Please design the return spring for a small torch arm that swings on a carriage. It must always turn the arm clockwise, seen from above, so that the arm's drive gears never change flank. We need 0.5 to 0.8 N m from 4 degrees anticlockwise to 16 degrees clockwise of the middle position.

Datum: the pivot's axis, with z = 0 on the arm's top face. The arm's hub, 12 mm across, rises to z = 27.5, and the carriage's bracket lies above z = 28. At the middle position a 3 mm pin in the arm stands at x = 10, y = 15, up to z = 4.5. The carriage offers an upright flat, 8.5 mm from the axis in the direction of 255 degrees. It runs from 4 to 13 mm clockwise of there and reaches z = 28. Elsewhere the carriage leaves a radius of 9.5 mm free; above the arm, the space round the pin is open.

It works warm and dusty near a welding arc. 60 a year.

A torsion coil round the hub fits this tall, narrow room, with one leg on the pin and the other on the flat. It is coiled from 2 mm stainless 301 spring wire, which needs no coating near the arc.

Fitted, it has 9.29 turns of 15 mm mean diameter, so 438 mm of wire. The rate is 185,000 × 0.785/438 = 332 N mm per radian. It is coiled 120 degrees short of its drawn shape. Under load the coil takes up its 0.5 mm of play on the hub, so the legs swing back by 0.5/11 + 0.5/15 = 0.08 radians, or 5 degrees. That leaves it wound up by 115 degrees, which gives 0.67 N m in the middle, 0.57 with the arm fully clockwise and 0.69 at the other end. Bending stress is 32 × 690/(π × 2³) = 880 MPa, about half the strength of such wire.

The coil is left-handed, so the load winds it up. It is drawn with 0.5 mm to the hub and 1 to the carriage. The forces on the legs don't balance, so under load the coil leans on the hub and keeps at least 0.5 from the carriage. The upper leg presses it there with up to 690/11 = 63 N. With a friction of 0.2, which a greased hub keeps below, at the hub's radius of 6 mm, that shifts the torque by 0.06 to 0.08 N m, so the arm gets 0.51 to 0.77, still within the need. Dry and dusty, with 0.4, it would get 0.45 to 0.84 and miss it. So the hub must be greased before the spring goes on, and cleaned and greased again when dust has got in. A pitch of 2.5 leaves 0.5 between turns, so they don't rub, and the coil is 25.2 mm high. The legs leave at a tangent: 18 mm long, 3 past the pin's centre, and 11 mm, the last 7 over the flat.

The part in build123d (millimetres):

```python
"""The torch arm's return spring, drawn as fitted; free, it has 8.96 turns of 15.6 mean diameter.

z = 0 is the wire's centre at the lower leg, 1.9 above the arm's top face.
"""

from math import cos, radians, sin
from build123d import *

def polar(r, angle, centre=(0, 0)):
    return centre[0] + r * cos(radians(angle)), centre[1] + r * sin(radians(angle))


BIAS_WIRE = 2
BIAS_R = 7.5
BIAS_PITCH = 2.5
BIAS_TURNS = 9
BIAS_ENDS = (25, 280)
BIAS_LEGS = (18, 11)


def face_of(edges):
    face = Face(Wire(edges))
    return Sketch([face if face.normal_at().Z > 0 else -face])


def discs(radius, *spots):
    return Sketch() + [face_of([Edge.make_circle(radius, Plane((*spot, 0)))]) for spot in spots or [(0, 0)]]


def at(z, sketch, plane=Plane.XY):
    """The sketch laid on a plane at that height, facing up."""
    return Sketch([plane.offset(z) * (f if f.normal_at().Z > 0 else -f) for f in sketch.faces()])


def bias_coil():
    """The spring's left-hand coil, and the tips of its lower and upper leg."""
    turns = BIAS_TURNS + (BIAS_ENDS[0] - BIAS_ENDS[1]) % 360 / 360
    coil = Edge.make_helix(BIAS_PITCH, BIAS_PITCH * turns, BIAS_R, lefthand=True)
    return coil, Vector(BIAS_R, BIAS_LEGS[0]), coil @ 1 + Vector(polar(BIAS_LEGS[1], -360 * turns - 90))


coil, lower, upper = bias_coil()
with BuildPart() as spring:
    sweep(Face(Wire.make_circle(BIAS_WIRE / 2, Plane(coil @ 0, z_dir=coil % 0))), coil, is_frenet=True)
    for tip, root in ((lower, coil @ 0), (upper, coil @ 1)):
        extrude(at(0, discs(BIAS_WIRE / 2 - 0.01), Plane(tip, z_dir=root - tip)), (root - tip).length + 0.1)

result = spring.part
```
